A robotic mower's drive wheel is held by a central screw, and this piece covers that screw and comes off again for service. It sits in the wheel's plastic trim. Measured down from the trim's outer face, there is a round seat 22.3 mm across and 1.5 mm deep, then a bore that narrows to 19.2 mm at its lower edge, 8 mm down, with open space behind that edge. The wheel screw's head, 9.5 mm across, reaches up to 8.3 mm below the face, and its 18 mm washer to 11 mm. It sees sun, wet grass and knocks, but carries no load. 60,000 are needed a year.

The cap has to snap in by hand, stay put, and yield to a thin blade. I mould it in ASA, which stands up to sunlight.

A 22 mm disc, 1.5 mm thick, fills the seat, with a crown 0.8 mm high on top. Two legs, each 5 mm wide, reach through the bore and end 10.6 mm down, just clear of the washer. Their barbs catch under the bore's lower edge with 0.3 mm of overlap. A leg is 0.8 mm thick at its root and 6.9 mm long to the barb's crest. It is a slice of a ring, so its outer face lies 0.52 mm from the neutral axis, and snapping in strains it by 3 × 0.52 × 0.3 / 6.9² = 1.0%. ASA bears about 1.9% once, and about 1.1% if it is snapped in and out for service. Legs 1.1 mm thick, with 0.5 mm of overlap and a square catch 6.6 mm from the root, would be strained by 3 × 0.67 × 0.5 / 6.6² = 2.3%, which is too much even once. The catch slopes at 45°, so a pull on the cap bends the legs inward; with a square catch it wouldn't, and a blade would tear the barbs. Even without friction the two slopes hold the cap, which weighs 1 g, against about 3 N. Whether a blade frees it undamaged has to be tested.

The barbs are undercut, so the mould needs a slide on each side. A flat 0.6 mm deep on the rim takes the gate's stub and lets the blade in. The disc's lower edge has a 0.6 mm bevel along the flat: if the disc lay flat on its seat there, the blade would find no edge to lift.

CAD program (CadQuery, mm):

```python
"""Hub cap. z runs outward along the wheel's axis, and the trim's outer face round the cap lies at z = 79."""

import math
import cadquery as cq

WHEEL_FACE = 232
DRAFT = 1
FINE_DRAFT = 0.6
GEAR_FACE = 150
WHEEL_OUT = WHEEL_FACE - GEAR_FACE
TRIM_Z = 68
TRIM_DISH = 3
CAP_D = 22
CAP_SINK, CAP_BORE, CAP_CATCH_Z, CAP_BARB = 1.5, 19.2, 71, 0.3
GATE_FLAT = 0.6
BEVEL = 0.6


def tan(degrees):
    return math.tan(math.radians(degrees))


CAP_Z = WHEEL_OUT - TRIM_DISH - CAP_SINK

top, r, catch = CAP_Z + CAP_SINK, CAP_BORE / 2 - 0.1, CAP_CATCH_Z - 0.1

# two barbed legs; their catch slopes at 45 degrees, so that a pull bends them inward
legs = (
    cq.Workplane("XZ")
    .polyline([
        (r - 0.8, CAP_Z + 1),
        (r - 0.65, catch - 2.5),
        (r - 0.2, catch - 2.5),
        (r + 0.1 + CAP_BARB, catch - CAP_BARB - 0.5),
        (r + 0.1 + CAP_BARB, catch - CAP_BARB),
        (r, catch + 0.1),
        (r, CAP_Z + 1),
    ])
    .close()
    .revolve(360, (0, 0), (0, 1))
)
leg_top = 5 / 2
leg_end = leg_top - (top - TRIM_Z) * tan(FINE_DRAFT)
legs = legs.intersect(
    cq.Workplane("YZ")
    .polyline([(-leg_end, TRIM_Z), (leg_end, TRIM_Z), (leg_top, top), (-leg_top, top)])
    .close()
    .extrude(CAP_D, both=True)
)

rim = CAP_D / 2
disc = (
    cq.Workplane("XZ")
    .polyline([
        (0, CAP_Z),
        (rim, CAP_Z),
        (rim - CAP_SINK * tan(DRAFT), top),
        (rim - 0.05, top),
        (rim - 0.05 - 0.8 * tan(40), top + 0.8),
        (0, top + 0.8),
    ])
    .close()
    .revolve(360, (0, 0), (0, 1))
)

# a flat to prise it off, and for the gate's stub
flat_y = rim - GATE_FLAT
flat = (
    cq.Workplane("YZ")
    .polyline([
        (flat_y, CAP_Z),
        (rim + 1, CAP_Z),
        (rim + 1, top + 1),
        (flat_y - (top + 1 - CAP_Z) * tan(DRAFT), top + 1),
    ])
    .close()
    .extrude(rim, both=True)
)

# a bevel along the flat, for the blade to get under
bevel = (
    cq.Workplane("YZ")
    .polyline([(flat_y - BEVEL, CAP_Z), (rim, CAP_Z), (rim, CAP_Z + GATE_FLAT + BEVEL)])
    .close()
    .extrude(rim, both=True)
)

result = legs.union(disc).cut(flat).cut(bevel)
```
